Your job is the underside of a drone's pod, from its firewall at y = -200 to its nose bulkhead at y = 480. z = 0 is the pod's widest level, where the upper shell meets yours.

Half width and depth: 78 and 66 at y = -200, 91 and 82 at -100, 95 and 87 at 50, 96 and 87 at 250, 94 and 87 at 400, 88 and 83 at 480. Bulkheads bonded inside have their rear faces at y = -109, 30 and 123; the last is 6 mm thick.

Passing through the bottom on the centre line:
- a streamlined leg, 84 mm long and 22 mm wide, nose at y = 121; it must not touch
- a camera window's 67.6 mm round mount at y = 402
- an air duct whose mouth widens from 18 mm at y = 10 to 60 mm at y = -70

A former at y = 348 presses down with about 60 N in a hard landing; an 8 mm notch at its foot, on the centre line, lets water past. Rain that gets in must get out. 150 a year.

This is a large, shallow shell with light loads, carried on bulkheads. Formed ASA sheet, 1 mm thick, fits: it stands weather, and one single-sided tool covers 150 a year.

- The edge lies at the pod's widest level, so the shell draws off the tool without undercuts.
- The openings are routed after forming, since they need truer edges than forming gives.
- The leg's slot leaves at least 0.5 mm round it, so landing loads stay out of the skin. Its thin end runs into a 9 mm hole and not a sharp corner, where the sheet could start to crack.
- The camera's port is 68 mm, 0.2 mm clear all round the mount.
- The air inlet follows the duct's mouth and lies flush, with nothing standing in the airflow.
- Three 3 mm drains lie at y = -113, 22 and 140. The first two are at the low end of their bays, just behind a bulkhead; the third is just ahead of one.

CAD program (build123d, mm):

```python
"""Belly."""

import math
from build123d import *

SUB = Mode.SUBTRACT
GLUE = 0.1  # bond line
RIM = 0.08
STRUT_FOIL = ((0.13, 0.30, 0.21),) * 2
CURVED = 0.6  # share of the chord ahead of the straight part
EDGE, EDGE_BREAK = 1.2, 0.8  # half the trailing edge's thickness
POD_Z = 250
POD_ROWS = ((-272, 32, -15, 47), (-258, 53, -37, 69), (-235, 67, -53, 84), (-200, 78, -66, 95), (-100, 91, -82, 106), (50, 95, -87, 112), (250, 96, -87, 120), (400, 94, -87, 118))
NOSE_TIP_Y, NOSE_TIP_Z = 634, -20
POD_FULL, POD_DRAFT = 0.69, 0.04
POD_SKIN = 1.0
FIREWALL_Y = -200
NOSE_Y = 480
BELLY_ENDS = (FIREWALL_Y + GLUE, NOSE_Y - GLUE)
PUSHER_Z = 15
LEG_ROOT_LE = 121
LEG_CHORD = 84
CAMERA_Y = 402
PORT = 68
DUCT_ROWS = ((10, 9), (-20, 14), (-45, 24), (-70, 30))
BELLY_DRAIN, BELLY_DRAIN_YS = 3, (-113, 22, 140)


def round_bar(start, end, d, mode=Mode.ADD):
    start, end = Vector(start), Vector(end)
    with Locations(Plane((start + end) / 2, z_dir=end - start).location):
        Cylinder(d / 2, (end - start).length, mode=mode)


def post(d, z0, z1, x=0, y=0, mode=Mode.ADD):
    round_bar((x, y, z0), (x, y, z1), d, mode)


def window(x, y, width, height, radius=0, mode=SUB):
    with Locations((x, y)):
        RectangleRounded(width, height, radius, mode=mode) if radius else Rectangle(width, height, mode=mode)


def smooth(rows, x):
    """A row at x, on curves that pass through the given rows and don't overshoot them."""
    rates = [[(v - u) / (b[0] - a[0]) for u, v in zip(a, b)] for a, b in zip(rows, rows[1:])]
    slopes = [rates[0], *([2 * p * q / (p + q) if p * q > 0 else 0 for p, q in zip(a, b)] for a, b in zip(rates, rates[1:])), [0] * len(rows[0])]
    k = min(max(sum(row[0] <= x for row in rows) - 1, 0), len(rows) - 2)
    h = rows[k + 1][0] - rows[k][0]
    t = (x - rows[k][0]) / h
    return [(1 + 2 * t) * (1 - t) ** 2 * a + t * (1 - t) ** 2 * h * p + t * t * (3 - 2 * t) * b + t * t * (t - 1) * h * q for a, b, p, q in zip(rows[k], rows[k + 1], slopes[k], slopes[k + 1])][1:]


def steps(start, end, count):
    return [start + (end - start) * k / count for k in range(count + 1)]


def face_of(*runs):
    """A face bounded by runs of points: two make a line, four a cubic."""
    return Face(Wire([Edge.make_line(*run) if len(run) == 2 else Edge.make_bezier(*map(Vector, run)) for run in runs]))


def between_edges(one, other):
    """The face between two curves through points."""
    with BuildSketch() as face:
        with BuildLine():
            Spline(*one)
            Spline(*other)
            for end in (0, -1):
                Line(one[end], other[end])
        make_face()
    return face.sketch


def lofted(faces, ruled=False):
    return Solid.make_loft([face.outer_wire() for face in faces], ruled)


def flank(le, chord, form, inset=0, short=0):
    """Points (y, height) of one flank: a cubic from the nose, then the end of its straight part, cut short ahead of the trailing edge."""
    nose, crest, slope = form
    line = lambda ahead: (le - chord + ahead, EDGE + slope * ahead - inset * math.hypot(1, slope))
    return [(le - inset, 0), (le - inset, nose * chord - 1.5 * inset), line((1 - crest) * chord), line((1 - CURVED) * chord), line(max(short, inset))]


def foil(le, chord, forms, inset=0, short=0, half=0, skirt=0):
    """An aerofoil in the plane (y, z). half: 1 or -1 gives the upper or lower half, which a skirt carries on past the chord line."""
    upper, lower = [[(y, way * z) for y, z in flank(le, chord, form, inset, short)] for form, way in zip(forms, (1, -1))]
    if not half:
        return face_of(upper[:4], upper[3:], (upper[4], lower[4]), lower[:2:-1], lower[3::-1])
    side = upper if half > 0 else lower
    rim = [side[4], (side[4][0] - skirt / 10, -half * skirt), *([(side[0][0] + skirt / 10, -half * skirt)] if skirt else []), side[0]]
    if not (skirt or short):  # the skin turns down round the trailing edge
        (y, z), slope = side[4], forms[half < 0][2]
        side[4] = (y + EDGE_BREAK, z + half * slope * EDGE_BREAK)
        rim[:1] = side[4], (y, z - half * EDGE_BREAK)
    return face_of(side[:4], side[3:], *zip(rim, rim[1:]))


def pod_row(y, inset=0):
    """Half width, bottom, top and widest level of the pod at y."""
    y0, half, bottom, top = POD_ROWS[-1]
    if y > y0:
        round_off = math.sqrt(max(1 - ((y - y0) / (NOSE_TIP_Y - inset - y0)) ** 2, 0))
        droop = NOSE_TIP_Z * (max(y - NOSE_Y - 10, 0) / (NOSE_TIP_Y - inset - NOSE_Y - 10)) ** 2
        return (half - inset) * round_off, NOSE_TIP_Z + (bottom + inset - NOSE_TIP_Z) * round_off, NOSE_TIP_Z + (top - inset - NOSE_TIP_Z) * round_off**1.1, droop
    here, ahead = smooth(POD_ROWS, y), smooth(POD_ROWS, y + 0.1)
    rise = PUSHER_Z * (max(FIREWALL_Y - 10 - y, 0) / (FIREWALL_Y - 10 - POD_ROWS[0][0])) ** 2
    return (*(a - way * inset * math.hypot(1, (b - a) / 0.1) for a, b, way in zip(here, ahead, (1, -1, 1))), rise)


def quarter(half, end, mid):
    high = (end - mid) * POD_FULL
    return [(half, mid), (half - POD_DRAFT * min(abs(high), half), mid + high), (half * POD_FULL, end), (0, end)]


def pod_section(row, half=0, skirt=0):
    """The pod's outline in the plane (x, z); half and skirt as for an aerofoil."""
    width, bottom, top, mid = row
    arch = lambda end: [quarter(width, end, mid), [(-x, z) for x, z in quarter(width, end, mid)[::-1]]]
    if not half:
        return face_of(*arch(top), *[run[::-1] for run in arch(bottom)[::-1]])
    rim = [(-width, mid), *([(-width - skirt / 10, -half * skirt), (width + skirt / 10, -half * skirt)] if skirt else []), (width, mid)]
    return face_of(*arch(top if half > 0 else bottom), *zip(rim, rim[1:]))


def pod_body(ys, inset=0, half=0, skirt=0):
    return lofted([Plane.XZ.offset(-y) * pod_section(pod_row(y, inset), half, skirt) for y in ys])


def pod_stations(y0, y1):
    return steps(y0, y1, max(round((y1 - y0) / 10), 4))


def pod_room(y0, y1, half):
    """The room inside a shell of the pod, carried on past its edges."""
    return pod_body(pod_stations(y0 - 8, y1 + 8), POD_SKIN, half, skirt=8)


def pod_shell(y0, y1, half):
    with BuildPart() as shell:
        add(pod_body(pod_stations(y0, y1), half=half))
        add(pod_room(y0, y1, half), mode=SUB)
        split(bisect_by=Plane((0, 0, half * RIM), z_dir=(0, 0, half)))
    return shell.part


UP = (0, 0, 1)


def routed(shell, windows):
    with BuildPart() as piece:
        add(shell)
        extrude(windows, 150, dir=UP, both=True, mode=SUB)
    return piece.part


def duct_plan(grow=0, rear=DUCT_ROWS[-1][0]):
    edge = [(half + grow, y + grow * (k == 0)) for k, (y, half) in enumerate(DUCT_ROWS)]
    lip, half = DUCT_ROWS[-1]
    with BuildSketch() as plan:
        add(between_edges(edge, [(-x, y) for x, y in edge]))
        if rear < lip:
            window(0, (lip + rear) / 2, 2 * (half + grow), lip - rear, mode=Mode.ADD)
        else:
            fillet(plan.vertices(), 3.5)
    return plan.sketch


def belly_windows():
    with BuildSketch() as cut:
        add(Rot(0, 0, 90) * foil(LEG_ROOT_LE + 1, LEG_CHORD + 2, STRUT_FOIL, inset=-0.5, short=4))
        with Locations((0, LEG_ROOT_LE - LEG_CHORD + 2)):
            Circle(4.5)
        with Locations((0, CAMERA_Y)):
            Circle(PORT / 2)
        add(duct_plan())
    return cut.sketch


with BuildPart() as belly:
    add(routed(pod_shell(*BELLY_ENDS, -1), belly_windows()))
    for y in BELLY_DRAIN_YS:
        post(BELLY_DRAIN, -POD_Z, 0, y=y, mode=SUB)

result = belly.part
```
